The fixed housing round a robot's wrist-roll joint is bolted to the forearm's front face, the datum here, which has a 96 mm bore, twenty M6 threads on a 153 mm circle and a 6 mm dowel hole 60 mm above the axis. Going forward, the roll reducer's output face (82 mm, eight M6 threads and a 6 mm dowel on 64) lies at 14 mm, the end of its turning case (110 mm) at 16.5 and its rollers at 23; a turning hub of 120 mm diameter fills 24 to 104 mm, where it widens to 138, and needs a 120×140×12 seal and a thin 120×136×8 bearing to share the tilting load; a 35 mm shaft leaves through the forearm and needs a 35×47×7 seal, and a zeroing gauge, with a 10 mm shank and two M4 screws 46 mm apart, must meet a notch in the hub at 33 mm. It bears 125 N m of tilt at rest and 280 N m of torque at peak, holds 0.15 litres of oil, and is needed 1,000 times a year.

This is a thick ring with an end wall, so it is sand cast in A356 with a core, turned, and then drilled; only the seal's seat is finished after that.

It is 166 mm outside and 130 inside. The 18 mm wall is there for the forearm's screws: they run lengthwise through it, with 8 mm of metal between their holes and the oil, and 5 mm at the bearing. Their heads sit in recesses at the front end, where a wrench reaches them. Only 1 mm is left between these recesses and the seal's seat, so that seat is bored to size after they are cut. The sleeve ends at 102 mm, 2 mm short of the hub's shoulder.

The end wall, 19 mm thick with its spigot, clamps the reducer's output, whose screws go in from the rear before the sleeve meets the forearm. The spigot, 5 mm long, centres it there.

At the front, the hub's seal comes first and the thin bearing right behind it, about 63 mm from the reducer's rollers. That distance turns 125 N m of tilt into a couple of only 2 kN. Two plugs serve the oil, and a milled flat takes the gauge.

CAD program (CadQuery, mm):

```python
"""Wrist sleeve. The origin is the wrist's centre; x runs rearward along the roll axis, with the forearm's front face at x = 288, and z is up."""

import math
import cadquery as cq

LEAD = 0.5
SLIP = 0.04
TIGHT = 0.03
M6_CLEAR = 6.6
M6_SINK = 11
TIP = math.tan(math.radians(20))

ROLL_GEAR_LENGTH = 50
ROLL_GEAR_HUB = 82
ROLL_GEAR_OUT_PCD = 64
ROLL_GEAR_OUT_COUNT = 8

GAUGE_L = 60
GAUGE_W = 16
GAUGE_PITCH = 46
GAUGE_D = 10

ARM_FRONT = 288
ARM_PILOT = 96
WRIST_D = 166
WRIST_PCD = 153
WRIST_SCREWS = 20
WRIST_DOWEL = (0, 60)
GEAR4_X = 224
ROLL_SEAL = (35, 47, 7)
SLEEVE_X, SLEEVE_HEADS, SLEEVE_WALL, SLEEVE_END = 186, 197, GEAR4_X + ROLL_GEAR_LENGTH, ARM_FRONT + 5
HUB_SEAL = (120, 140, 12)
SLEEVE_GAUGE_X, SLEEVE_GAUGE_Y = 255, -79.8
SLEEVE_BEARING = SLEEVE_X + HUB_SEAL[2]  # a thin ball bearing shares the wrist's tilting moment with the roll reducer's rollers
SLEEVE_PLUG_X = 235
SLEEVE_PLUG_SEAT = WRIST_D / 2 - 3


def blind_holes(plane, points, d, depth, drill, deep):
    """Blind tapped or reamed holes, each with its deeper drilled core and drill point."""
    hole = (
        cq.Workplane("XZ")
        .polyline([
            (0, 2), (d / 2, 2), (d / 2, -depth), (drill / 2, -depth),
            (drill / 2, -deep), (0, -deep - TIP * drill),
        ])
        .close()
        .revolve(360, (0, 0, 0), (0, 1, 0))
        .val()
    )
    return plane.pushPoints(points).eachpoint(lambda loc: hole.moved(loc), True)


# The turned profile as (x, radius), with a chamfer on each outer corner
seal_r = HUB_SEAL[1] / 2
bearing_r = (136 - TIGHT) / 2
pilot_r = (ARM_PILOT - SLIP) / 2
hub_r = ROLL_GEAR_HUB / 2
roll_seal_r = ROLL_SEAL[1] / 2
roll_seal_x = SLEEVE_END - ROLL_SEAL[2]
outside = [
    (SLEEVE_X, 80 - LEAD), (SLEEVE_X + LEAD, 80),
    (SLEEVE_HEADS, 80),
    (SLEEVE_HEADS, WRIST_D / 2 - LEAD), (SLEEVE_HEADS + LEAD, WRIST_D / 2),
    (ARM_FRONT - LEAD, WRIST_D / 2), (ARM_FRONT, WRIST_D / 2 - LEAD),
    (ARM_FRONT, pilot_r),
    (SLEEVE_END - LEAD, pilot_r), (SLEEVE_END, pilot_r - LEAD),
]
inside = [
    (SLEEVE_END, roll_seal_r + LEAD), (SLEEVE_END - LEAD, roll_seal_r),
    (roll_seal_x, roll_seal_r),
    (roll_seal_x, 21 + LEAD), (roll_seal_x - LEAD, 21),
    (SLEEVE_WALL + LEAD, 21), (SLEEVE_WALL, 21 + LEAD),
    (SLEEVE_WALL, hub_r),
    (SLEEVE_WALL - 2 + LEAD, hub_r), (SLEEVE_WALL - 2, hub_r + LEAD),
    (SLEEVE_WALL - 2, 65),
    (SLEEVE_BEARING + 8 + LEAD, 65), (SLEEVE_BEARING + 8, 65 + LEAD),
    (SLEEVE_BEARING + 8, bearing_r),
    (SLEEVE_BEARING + LEAD, bearing_r), (SLEEVE_BEARING, bearing_r + LEAD),
    (SLEEVE_BEARING, seal_r),
    (SLEEVE_X + LEAD, seal_r), (SLEEVE_X, seal_r + LEAD),
]
sleeve = cq.Workplane("XY").polyline(outside + inside).close().revolve(360, (0, 0, 0), (1, 0, 0))

# Wrist screws, with their heads at the front, and the dowel in the rear face
sleeve = (
    sleeve.copyWorkplane(cq.Workplane("ZY", origin=(SLEEVE_X, 0, 0)))
    .polarArray(WRIST_PCD / 2, 180 / WRIST_SCREWS, 360, WRIST_SCREWS)
    .cboreHole(M6_CLEAR, M6_SINK, SLEEVE_HEADS - SLEEVE_X)
)
sleeve = sleeve.cut(
    blind_holes(cq.Workplane("YZ", origin=(ARM_FRONT, 0, 0)), [WRIST_DOWEL], 6, 9, 5.8, 10)
)

# Screws and dowel of the roll reducer's output
rear = cq.Workplane("YZ", origin=(SLEEVE_END, 0, 0))
sleeve = (
    sleeve.copyWorkplane(rear)
    .polarArray(ROLL_GEAR_OUT_PCD / 2, 180 / ROLL_GEAR_OUT_COUNT, 360, ROLL_GEAR_OUT_COUNT)
    .cboreHole(M6_CLEAR, M6_SINK, 7)
)
sleeve = sleeve.copyWorkplane(rear).pushPoints([(ROLL_GEAR_OUT_PCD / 2, 0)]).hole(6.05)

# The flat and threads under a gauge holder, and the port for its cartridge
gauge_origin = (SLEEVE_GAUGE_X, SLEEVE_GAUGE_Y, 0)
sleeve = sleeve.cut(
    cq.Workplane("XZ", origin=gauge_origin)
    .rect(GAUGE_W + 6, GAUGE_L + 6)
    .extrude(WRIST_D / 2 + SLEEVE_GAUGE_Y + 1)
)
sleeve = sleeve.cut(
    blind_holes(
        cq.Workplane("XZ", origin=gauge_origin),
        [(0, -GAUGE_PITCH / 2), (0, GAUGE_PITCH / 2)],
        4, 7.5, 3.3, 7.5 + 2 * 0.7,
    )
)
sleeve = (
    sleeve.copyWorkplane(cq.Workplane("XZ", origin=gauge_origin))
    .pushPoints([(0, 0)])
    .hole(GAUGE_D + 0.5, 17.5)
)

# Plugs, M10 x 1, in spotfaced seats at +Y and -Z
plug_top = WRIST_D / 2 + 1
for plane, origin in (
    ("ZX", (SLEEVE_PLUG_X, plug_top, 0)),
    ("YX", (SLEEVE_PLUG_X, 0, -plug_top)),
):
    sleeve = (
        sleeve.copyWorkplane(cq.Workplane(plane, origin=origin))
        .pushPoints([(0, 0)])
        .cboreHole(10, 18, plug_top - SLEEVE_PLUG_SEAT, plug_top - SLEEVE_PLUG_SEAT + 16.5)
    )

result = sleeve
```
